- Warms a 96-well microplate from below, evenly, at 40 C, while light passes down through the wells.
- Datum: x = 0 at the microplate's middle, y = 0 on the optical axis. The part rides on the sideways stage, so it never moves in x relative to the microplate.
- The microplate, 127.76 x 85.48 mm, shifts up to 31.5 mm either way in y during reading. All of it must stay over the heat.
- Light crosses at y = 0, anywhere from x = -49.5 to 49.5, in a path up to 10 mm wide.
- Supports: four nylon spacers with M3 threads at x = ±46.5, y = ±60.
- The carrier slides past 5 mm above the spacers' tops.
- A 20 W foil heater, 124 x 106 mm with a 111 x 14 mm opening, is glued underneath, centred on the datum.
- 400 a year.

Size follows from the microplate's movement. In y it sweeps 85.48 + 2 x 31.5 = 148.5 mm, and in x it stays put at 127.8 mm. A plate of 150 x 130 mm covers both.

The light needs a slot, because the wells pass the axis one column after another. It is 10.5 mm wide, with its end centres 99 mm apart. That leaves 10 mm of metal at either end, so both halves stay joined.

The foil ends 22 mm short of the front and rear edges, and the metal must carry heat there. At full power each strip takes 20 x 22 / 150 = 2.9 W. Over a mean 11 mm, through 130 x 3 mm of aluminium at 138 W/m K, that costs 0.6 K.

At 3 mm thick, the top is 2 mm below the passing carrier. Raised screw heads would fill most of that gap, so the four holes are countersunk.

5052 sheet is laser cut, then drilled and countersunk.

CAD program (OpenSCAD, mm):

```openscad
// Lower heating plate. The brief's datum lies at x = -88.5, y = 140 here, and the underside at z = 0.

$fn = 96;

PLATE_X = -88.5;
WELL_PITCH = 9;
HEATER_T = 3;
HEATER_Y = [65, 215];
LOWER_X = [PLATE_X - 65, PLATE_X + 65];
LOWER_POSTS = [for (x = [-135, -42], y = [80, 200]) [x, y]];  // the four spacers on the sideways stage
BEAM_SLOT = 11 * WELL_PITCH;
AXIS_Y = 140;
BORE_D = 10.5;
CLEAR_M3 = 3.4;
SINK_M3 = 6.8;
CORNER_R = 5;
eps = 0.01;


// A rectangle between two limits on each axis.
module panel(x, y) {
    translate([x[0], y[0]])
        square([x[1] - x[0], y[1] - y[0]]);
}

// A slot along x, centred on the origin.
module slot(length, d) {
    hull()
        for (x = [-length / 2, length / 2])
            translate([x, 0])
                circle(d = d);
}

// A hole that runs down from the origin, countersunk to sink.
module bore(d, depth, sink) {
    translate([0, 0, -depth - eps])
        cylinder(d = d, h = depth + 2 * eps);
    // the 45 degree cone carries on past the face
    sink_depth = (sink - d) / 2;
    translate([0, 0, -sink_depth])
        cylinder(r1 = d / 2, r2 = sink / 2 + eps, h = sink_depth + eps);
}


difference() {
    linear_extrude(HEATER_T)
        difference() {
            offset(r = CORNER_R)
                offset(delta = -CORNER_R)
                    panel(LOWER_X, HEATER_Y);
            translate([PLATE_X, AXIS_Y])
                slot(BEAM_SLOT, BORE_D);
        }
    for (p = LOWER_POSTS)
        translate([p[0], p[1], HEATER_T])
            bore(CLEAR_M3, HEATER_T, SINK_M3);
}
```
